A transformer coil passes close to the earthed outer legs of its core. This part insulates one side. Datum: the coil's axis and mid-height, X toward the leg.

1. The coil's face is at X = 48.2 mm and the bobbin flanges end at 49.2 mm. The leg's face is at 50 mm and is 66.6 mm deep.
2. The bobbin is 74 mm high over its flanges, whose outer faces are free for fixing near the edge, on the top flange from X = 45.75 mm, where its end ribs stop. The core's yokes lie 0.5 mm beyond these faces.
3. On the top flange, two walls stand at 33.8 to 35.3 mm either side of centre and reach out to X = 48.5.
4. It is fitted before the coil is lowered over the core, and must not catch on the leg.
5. Test voltage 2.5 kV; coil near 120 °C.
6. 40,000 a year.

Only 0.8 mm separates flange and leg, which rules out a moulded plate. I use 0.25 mm polyester film, cut on a steel-rule die and folded hot along two edges.

The panel stands between X = 49.4 and 49.65 mm, so it passes the leg with 0.35 mm to spare. It is 87 mm wide and overlaps the leg by about 10 mm on each side, which lengthens the path round its edges.

The folds are 74 mm apart inside, and their 3.5 mm flaps lie on the outer faces of both flanges, where they are stuck. The film therefore cannot slide up or down as the coil goes on. The flaps take up 0.25 mm of the 0.5 mm to the yokes, which leaves room for the adhesive. The top flap reaches in to X = 46.15 mm, 0.4 mm short of the end ribs; a 4 mm flap would run 0.1 mm into them. Two notches, 3.2 mm wide, cut through the top flap and 1 mm into the panel to let the bobbin's walls through.

CAD program (build123d, mm):

```python
"""Window shield. Film between the coil and an outer leg, its flaps stuck on both flanges; its free edges bow but are drawn flat.

X = 0 is the panel's outer face, 49.65 from the coil's axis"""

from build123d import *

STACK = 66.6
BOBBIN_H = 74
TUBE_D = STACK + 4
WALL_Y = STACK / 2 + 0.5
SHIELD_D = 87
SHIELD_FLAP = 3.5  # ends 0.4 short of the bobbin's end ribs
FILM = 0.25
FOLD_R = 0.3
NOTCH_Y, NOTCH_W, NOTCH_DEPTH = (WALL_Y + TUBE_D / 2) / 2, 3.2, 1

half = (BOBBIN_H + FILM) / 2
with BuildPart() as shield:
    with BuildSketch(Plane.XZ):
        with BuildLine():
            FilletPolyline((-SHIELD_FLAP, -half), (-FILM / 2, -half), (-FILM / 2, half), (-SHIELD_FLAP, half), radius=FOLD_R + FILM / 2)
        trace(line_width=FILM)
    extrude(amount=SHIELD_D / 2, both=True)
    with Locations((0, 0, BOBBIN_H / 2 - NOTCH_DEPTH)), GridLocations(0, 2 * NOTCH_Y, 1, 2):  # notches for the bobbin's walls
        Box(3 * SHIELD_FLAP, NOTCH_W, SHIELD_FLAP, align=(Align.CENTER, Align.CENTER, Align.MIN), mode=Mode.SUBTRACT)

result = shield.part
```
